The floor of a portable control case carries a 3.3 kg recorder and a 0.9 kg power supply, and the case stands on it. Take x from the middle and y from the front of the case's walls. Edge trims stop the floor at x ±268.5 and y 398.5; the lid's hinge leaves room forward to y −58. Ø4 rivets come through for the trims at x ±253.5, y 47 and 347, at x ±253, y 383, and at x ±200, y 383.5; for a sill at x ±200, y 10; for the feet at x ±222, y −30 and 350; and for the hinge at x 0 and ±150, y −39.5. M4 screws from below hold the recorder at x −170 and 55, y 70 and 220, the supply at x 157, y 150 and 300, and a fuse box at x 120 and 160, y 359. Twenty a year, kept dry.

Plywood is light, holds rivets with washers well and needs no tool, so at 20 a year I rout the floor from 9 mm sheet. Outline and holes are cut in one clamping, which keeps the rivet pattern true to the trims.

The panel is 537 mm wide and 456.5 mm deep. It runs 58 mm forward of the walls, as a ledge that carries the hinge and the two front feet. This puts the feet 380 mm apart from front to back, so the case stands more steadily when the lid hangs open.

Recorder and supply weigh about 41 N. Taken as one load in the middle between feet 444 mm apart, they bend the panel by less than 0.5 mm, with a modulus of 6 GPa.

There are 17 rivet holes of Ø4.1 and eight screw holes of Ø4.5. The screws go in from below, so the equipment can be taken out without drilling a rivet.

CAD program (build123d, mm):

```python
"""Case bottom."""

from build123d import *

UP, DOWN, FRONT, REAR, LEFT, RIGHT = (0, 0, 1), (0, 0, -1), (1, 0, 0), (-1, 0, 0), (0, 1, 0), (0, -1, 0)
SIDES = (1, -1)
CLEARANCE = {1.6: 1.8, 2: 2.4, 2.5: 2.9, 3: 3.4, 4: 4.5, 5: 5.5}


def both(points, axis=1):
    """The points and their mirror images across a centre plane."""
    return [tuple(v * side if i == axis else v for i, v in enumerate(p)) for side in SIDES for p in points]


CASE_X, CASE_DEPTH, CASE_BOTTOM, CASE_TOP, PLY, WALL = 270, 400, 38, 478, 9, 1.5
RIM_LEG = 20
RIVET_D = 4
RIVET_LINE = 16.5
RIM_LINE = 11
CORNER = 26
RIM_W, GRIP = PLY + 2 * WALL, PLY + WALL
PLY_X = CASE_X - WALL
INSIDE_X = CASE_X - GRIP
CASE_FLOOR = CASE_BOTTOM + GRIP
HINGE_R = 3
HINGE_LEAF = 32
LID_RIM_Z = 102
HINGE_Z = CASE_BOTTOM + HINGE_R
HINGE_Y = HINGE_Z - LID_RIM_Z - 0.5
LEDGE_Y, LID_REAR, LID_FRONT = HINGE_Y + HINGE_R + 0.5, HINGE_Y - 8, HINGE_Y - CASE_TOP + HINGE_Z
SIDE_RIM_L = LID_REAR - LID_FRONT
SHELF_Z = 136
BAFFLE_Y = 52
STRIP_Y = 25
SILL_W = 30
SILL_T = 3
COMPUTER_SCREWS, SUPPLY_SCREWS = [(x, y) for x in (-170, 55) for y in (70, 220)], [(157, y) for y in (150, 300)]
FUSE_SCREWS = [(x, 359) for x in (120, 160)]
DESK = (130, 250, -452, -240)
LATCH_ALONG, HANDLE_AT, CORD_CLEATS, FEET = 288, (200, 280), [(345, 366), (345, 90)], both([(222, -30), (222, 350)], 0)
LATCH_HOLES, STRIKE_HOLES, HANDLE_HOLES, CORD_CLEAT_HOLES = both([(0, 12)]), both([(12, 0)], 0), both([(27, 48), (-27, 48)]), [(-10, 0)]
ANGLES = {"Depth angle": (CASE_DEPTH - RIM_LEG - CORNER, (-150, 150), (-120, 120)), "Width angle": (2 * (CASE_X - CORNER), (-222, -135, 0, 135, 222),
        (-200, 200)),
          "Height angle": (CASE_TOP - CASE_BOTTOM - 2 * CORNER, (-170, 170), (-140, 140)), "Cleat": (300, (-125, 125), (-95, 95))}  # length, holes in each leg
BRACE_HOLE = 22
SIDE_RIM_HOLES = (126, 247, SIDE_RIM_L - BRACE_HOLE)
CORNER_HOLE, LID_CORNER_HOLE = 17, (19, 32)
SHELF_RIM_HOLES, SILL_HOLES = (-200, 200), (-200, 200)
LID_STAY_HOLE, CASE_STAY_HOLE = SIDE_RIM_HOLES[:2]
BELOW = (Align.CENTER, Align.CENTER, Align.MAX)


def facing(point, out, x_dir=None):
    return Location(Plane(point, x_dir=x_dir, z_dir=out))


def block(x0, x1, y0, y1, z0, z1, mode=Mode.ADD):
    with Locations(((x0 + x1) / 2, (y0 + y1) / 2, (z0 + z1) / 2)):
        Box(abs(x1 - x0), abs(y1 - y0), abs(z1 - z0), mode=mode)


def drill(points, out, d, depth):
    with Locations(*[facing(p, out) for p in points]):
        Cylinder(d / 2, depth, align=BELOW, mode=Mode.SUBTRACT)


def edge_frame(corner, a, b):
    return facing(corner, Vector(a).cross(Vector(b)), a)


def direction(frame, way):
    return (frame * Pos(way)).position - frame.position


trims, rivets = [], []  # (piece, place, stage); (head, outward, grip, stage). The case is riveted stage by stage, while both ends of a rivet lie open


def rivet(frame, points, out, grip, stage):
    rivets.extend(((frame * Pos(p)).position, direction(frame, out), grip, stage) for p in points)


def angle_at(piece, corner, a, b, stage, carried=None):
    """carried: the panel on a cleat, whose rivets are set from the plywood's side."""
    frame, (_, first, second), face = edge_frame(corner, a, b), ANGLES[piece], -PLY if carried else 0
    trims.append((piece, frame, stage))
    rivet(frame, [(RIVET_LINE, face, z) for z in first], RIGHT, GRIP, carried or stage)
    rivet(frame, [(face, RIVET_LINE, z) for z in second], REAR, GRIP, stage)


def rim_at(piece, corner, a, b, holes, stage="rims", stay=None):
    frame = edge_frame(corner, a, b)
    trims.append((piece, frame, stage))
    for z in holes:
        rivet(frame, [(0, RIM_LINE, z)], REAR, *((RIM_W + WALL, f"{stage} stay") if abs(z) == stay else (RIM_W, stage)))


def fitting_at(piece, frame, holes, stage="shell", thickness=WALL, through=PLY):
    trims.append((piece, frame, stage))
    rivet(frame, [(*p, thickness) for p in holes], UP, through + thickness, stage)


for side in SIDES:
    inward, x = (-side, 0, 0), side * CASE_X
    for z, way, stage in ((CASE_TOP, DOWN, "top"), (CASE_BOTTOM, UP, "shell")):
        angle_at("Depth angle", (x, RIM_LEG + ANGLES["Depth angle"][0] / 2, z), inward, way, stage)
        frame = facing((x, CASE_DEPTH, z), way, inward if side * way[2] > 0 else RIGHT)
        trims.append(("Corner", frame, stage))
        for p, out in (((0, CORNER_HOLE, CORNER_HOLE), REAR), ((CORNER_HOLE, 0, CORNER_HOLE), RIGHT), ((CORNER_HOLE, CORNER_HOLE, 0), DOWN)):
            rivet(frame, [p], out, GRIP, stage)
    angle_at("Height angle", (x, CASE_DEPTH, (CASE_TOP + CASE_BOTTOM) / 2), inward, RIGHT, "shell")
    angle_at("Height angle", (x, LID_FRONT + CORNER + ANGLES["Height angle"][0] / 2, CASE_BOTTOM), inward, UP, "lid")
    angle_at("Cleat", (side * INSIDE_X, 225, SHELF_Z), inward, DOWN, "cleats", "shelf")
    angle_at("Cleat", (side * INSIDE_X, BAFFLE_Y + PLY, 306), inward, LEFT, "cleats", "baffle")
    rim_at("Right rim" if side > 0 else "Left rim", (x, 0, CASE_TOP - SIDE_RIM_L), inward, LEFT, [-side * z for z in SIDE_RIM_HOLES[:2]], stay=CASE_STAY_HOLE)
    rim_at("Left rim" if side > 0 else "Right rim", (x, LID_REAR, LID_RIM_Z), inward, DOWN, [side * z for z in SIDE_RIM_HOLES[:2]], "lid", LID_STAY_HOLE)
    frame = facing((x, LID_FRONT, CASE_BOTTOM), UP, LEFT if side > 0 else FRONT)
    trims.append(("Lid corner", frame, "lid"))
    for p, out in (((0, *LID_CORNER_HOLE), REAR), ((LID_CORNER_HOLE[0], 0, LID_CORNER_HOLE[1]), RIGHT), ((CORNER_HOLE, CORNER_HOLE, 0), DOWN)):
        rivet(frame, [p], out, GRIP, "lid")
    wall = lambda y, z, x_dir=LEFT: facing((side * PLY_X, y, z), (side, 0, 0), x_dir)
    fitting_at("Latch", facing((x, RIM_LINE, CASE_TOP - SIDE_RIM_L + LATCH_ALONG), (side, 0, 0), LEFT), LATCH_HOLES, "rims", through=RIM_W)
    fitting_at("Latch strike", facing((x, LID_REAR - LATCH_ALONG, LID_RIM_Z - RIM_LINE), (side, 0, 0), LEFT), STRIKE_HOLES, "lid", through=RIM_W)
    fitting_at("Handle", wall(*HANDLE_AT, UP), HANDLE_HOLES)
    for y, z in CORD_CLEATS:
        fitting_at("Cord cleat", wall(y, z, UP if z > HANDLE_AT[1] else DOWN), CORD_CLEAT_HOLES)
angle_at("Width angle", (0, CASE_DEPTH, CASE_TOP), DOWN, RIGHT, "top")
angle_at("Width angle", (0, CASE_DEPTH, CASE_BOTTOM), UP, RIGHT, "shell")
angle_at("Width angle", (0, LID_FRONT, CASE_BOTTOM), UP, LEFT, "lid")
rim_at("Cross rim", (0, 0, CASE_TOP), DOWN, LEFT, [])
rim_at("Cross rim", (0, LID_FRONT, LID_RIM_Z), LEFT, DOWN, [], "lid")
for side in SIDES:
    for y, z, along, stage in ((RIM_LINE, CASE_TOP, DOWN, "rims"), (LID_FRONT, LID_RIM_Z - RIM_LINE, LEFT, "lid")):
        frame = edge_frame((side * CASE_X, y, z), (-side, 0, 0), along)
        trims.append(("Rim brace", frame, stage))
        for p, out in (((BRACE_HOLE, -WALL, 0), RIGHT), ((-WALL, BRACE_HOLE, 0), REAR)):
            rivet(frame, [p], out, RIM_W + WALL, stage)
rim_at("Shelf rim", (0, 0, SHELF_Z + GRIP), DOWN, LEFT, SHELF_RIM_HOLES)
fitting_at("Sill", Pos(0, STRIP_Y - SILL_W / 2, CASE_FLOOR), [(x, 0) for x in SILL_HOLES], thickness=SILL_T)
for x, y in FEET:
    fitting_at("Foot", facing((x, y, CASE_BOTTOM + WALL), DOWN), [(0, 0)], thickness=SILL_T)
HINGE_HOLES = [(x, HINGE_LEAF - 10) for x in (-150, 0, 150)]
for way, stage in ((1, "case hinge"), (-1, "lid hinge")):
    rivet(Pos(), [(x, HINGE_Y + way * y, CASE_BOTTOM) for x, y in HINGE_HOLES], DOWN, GRIP, stage)
DESK_RIVETS = [(x, y, CASE_FLOOR + WALL) for x in (150, 230) for y in (DESK[2] - 13, DESK[3] + 13)]
rivet(Pos(), DESK_RIVETS, UP, GRIP, "lid")


def panel(x0, x1, y0, y1, z0, z1):
    """A plywood panel, with a hole for each rivet that passes through it."""
    block(x0, x1, y0, y1, z0, z1)
    for head, out, grip, _ in rivets:
        middle = head - out * grip / 2
        if x0 < middle.X < x1 and y0 < middle.Y < y1 and z0 < middle.Z < z1:
            drill([head], out, RIVET_D + 0.1, grip)


with BuildPart() as part:
    panel(-PLY_X, PLY_X, LEDGE_Y, CASE_DEPTH - WALL, CASE_FLOOR - PLY, CASE_FLOOR)
    drill([(*p, CASE_FLOOR) for p in COMPUTER_SCREWS + SUPPLY_SCREWS + FUSE_SCREWS], UP, CLEARANCE[4], PLY)

result = part.part
```
